- Window for a lamp under each arm of a toy quadcopter; the light should be seen from below.
- Datum: the seat inside the arm, on the lens axis, z up.
- Seat: a flat ring 6.8 across round a 5.25 hole. The hole opens in the arm's underside at about z −1.8.
- Lamp: 3 mm across, pointing down. Its 3.8 mm flange has its underside at z 3.4, and its tip is at z −0.75.
- The lens holds the lamp. Both go in from above, before the arm is closed.
- The underside may scrape over carpet and floor.
- 400,000 a year.

Light and a low price both favour clear polystyrene, moulded as a small cup that is lens and lamp holder in one. It scratches and chips easily, so its tip ends at z −1.7, about 0.1 mm inside the arm's skin.

The cup is 5 mm across and drops into the 5.25 mm hole. A flange 6.4 mm across and 0.9 mm thick stops it on the seat, where a drop of glue holds it. The lamp slides into a 3.2 mm bore until its flange rests on the rim at z 3.4. The bore is 0.2 mm wider than the lamp, so a drop of glue between flange and rim holds it. As drawn, 0.1 mm is left between the lamp's tip and the bottom of the cup. Lamps commonly vary by 0.25 mm in length, so a long one stands on the window with its flange up to 0.15 mm off the rim. The lamp is therefore slid in lightly and never forced down.

The wall is about 0.9 mm, and 1.2 mm at the lower corner, so the cup cools fairly evenly and stays clear. Its lower edge is rounded at 1.2 mm, and the bore widens slightly upward to leave the core.

The model, in FreeCAD:

```python
"""Arm lens. The seat, z 0 in the brief, is at z 22.6 here."""

import math

import FreeCAD as App
import Part
from FreeCAD import Vector

LED_D = 3
LED_PLAY = 0.2
LENS_D, LENS_TIP, LENS_SEAT, LENS_TOP, LENS_FLANGE_D = 5, 20.9, 22.6, 26, 6.4


def turned(profile):
    """A solid of revolution from its half section."""
    corners = [(0, profile[0][1], 0), *profile, (0, profile[-1][1], 0)]
    points = [Vector(r, 0, z) for r, z, _ in corners]
    edges = []
    last = points[0]
    for i in range(1, len(points) - 1):
        point, radius = points[i], corners[i][2]
        if radius > 0:
            back = (points[i - 1] - point).normalize()
            ahead = (points[i + 1] - point).normalize()
            half = back.getAngle(ahead) / 2
            length = radius / math.tan(half)
            start, end = point + back * length, point + ahead * length
            middle = point + (back + ahead).normalize() * (radius / math.sin(half) - radius)
            edges.append(Part.LineSegment(last, start).toShape())
            edges.append(Part.Arc(start, middle, end).toShape())
            last = end
        else:
            edges.append(Part.LineSegment(last, point).toShape())
            last = point
    edges.append(Part.LineSegment(last, points[-1]).toShape())
    edges.append(Part.LineSegment(points[-1], points[0]).toShape())
    section = Part.Face(Part.Wire(edges))
    return section.revolve(Vector(0, 0, 0), Vector(0, 0, 1), 360)


r, bore, flange = LENS_D / 2, (LED_D + LED_PLAY) / 2, LENS_FLANGE_D / 2
lens = turned([(r - 0.05, LENS_TIP, 1.2), (r, LENS_SEAT, 0), (flange, LENS_SEAT, 0), (flange, LENS_SEAT + 0.9, 0), (r, LENS_SEAT + 0.9, 0), (r - 0.03, LENS_TOP, 0)])
lens = lens.cut(turned([(bore, LENS_TIP + 0.85, 1.2), (bore + 0.05, LENS_TOP + 1, 0)]))

result = lens
Part.show(result)
```
